- Hides the key hole in the front of a tap lever's hub; must come out again with a small blade when the lever is serviced.
- Datum: outer face at the hole's centre, depth inwards; mm.
- Hub face: upright cylinder, radius 24.4.
- Hole: Ø5.5, with a 45° countersink Ø7 at the face. The wall is 4.8 deep at the hole, with open space behind it to 11.8 deep.
- No loads but fingers and cleaning cloths.
- Splashes, soap, limescale.
- Should stand out no more than 1.
- 50,000 a year.

To snap in and still be prised out, the cap needs springy legs with sloping catches. Acetal moulds small, bends without cracking and isn't harmed by water.

The Ø7 head has a 45° underside that sits in the countersink. A 0.3 mm rim spares the head a sharp edge, and the domed face stands 0.7 mm proud. The round hub falls away by 0.25 mm at the head's sides, so a thin strip of the sloping underside shows there.

Two legs, 3 mm wide and 1.2 mm thick, pass through the hole. Their barbs stand 0.35 mm beyond its edge and catch 5 mm deep, 0.2 mm behind the wall. Going in, each leg's corners meet the round hole first, so it bends 0.41 mm over 4.6 mm. Its rounded outer face lies 0.66 mm from the neutral axis, which gives a strain of 3 × 0.66 × 0.41 / 4.6² = 3.8%, which acetal takes. The barbs' backs are ramps and not ledges, so a pull releases them.

A nick in the rim, 2 mm wide and 1.3 mm deep, takes the blade. It faces down, out of sight.

The part in CadQuery (millimetres):

```python
"""Screw cap. The origin is the brief's datum; +Z points out of the hub, so depths are negative, and -Y is down on the tap."""

import cadquery as cq
import math

SNUG = 0.1
CAP_D, CAP_LAND, CAP_RISE = 7, 0.3, 0.7
CAP_HOLE, CAP_GRIP, CAP_L, CAP_BARB, CAP_SLOT, CAP_SLOT_Z = 5.5, 5, 6.5, 0.35, 3, -0.75
CAP_LEG_W, CAP_NICK_W, CAP_NICK_H = 3, 2, 1.3  # the nick, underneath, takes a blade to prise it out

r, shank = CAP_D / 2, (CAP_HOLE - SNUG) / 2
dome = CAP_RISE - CAP_LAND
dome_r = (r**2 + dome**2) / (2 * dome)

cap = (
    cq.Workplane("XZ")
    .moveTo(0, CAP_RISE)
    .lineTo(0, -CAP_L)
    .lineTo(shank - 0.2, -CAP_L)
    .lineTo(CAP_HOLE / 2 + CAP_BARB, -CAP_GRIP - CAP_BARB)
    .lineTo(shank, -CAP_GRIP)
    .lineTo(shank, shank - r)
    .lineTo(r, 0)
    .lineTo(r, CAP_LAND)
    .threePointArc((r / 2, CAP_RISE - dome_r + math.sqrt(dome_r**2 - (r / 2) ** 2)), (0, CAP_RISE))
    .close()
    .revolve(360, (0, 0), (0, 1))
)

# leaves two narrow snap legs, whose ramps let go when the cap is prised out
legs = (
    cq.Workplane("XY", origin=(0, 0, CAP_SLOT_Z))
    .rarray(CAP_SLOT + r, 1, 2, 1)
    .rect(r, CAP_LEG_W)
    .extrude(-CAP_L)
)
slot = cq.Workplane("XY", origin=(0, 0, CAP_SLOT_Z)).circle(r).extrude(-CAP_L).cut(legs)
nick = cq.Workplane("XY", origin=(0, -r, 0)).box(CAP_NICK_W, 2 * CAP_NICK_H, CAP_L)

result = cap.cut(slot).cut(nick)
```
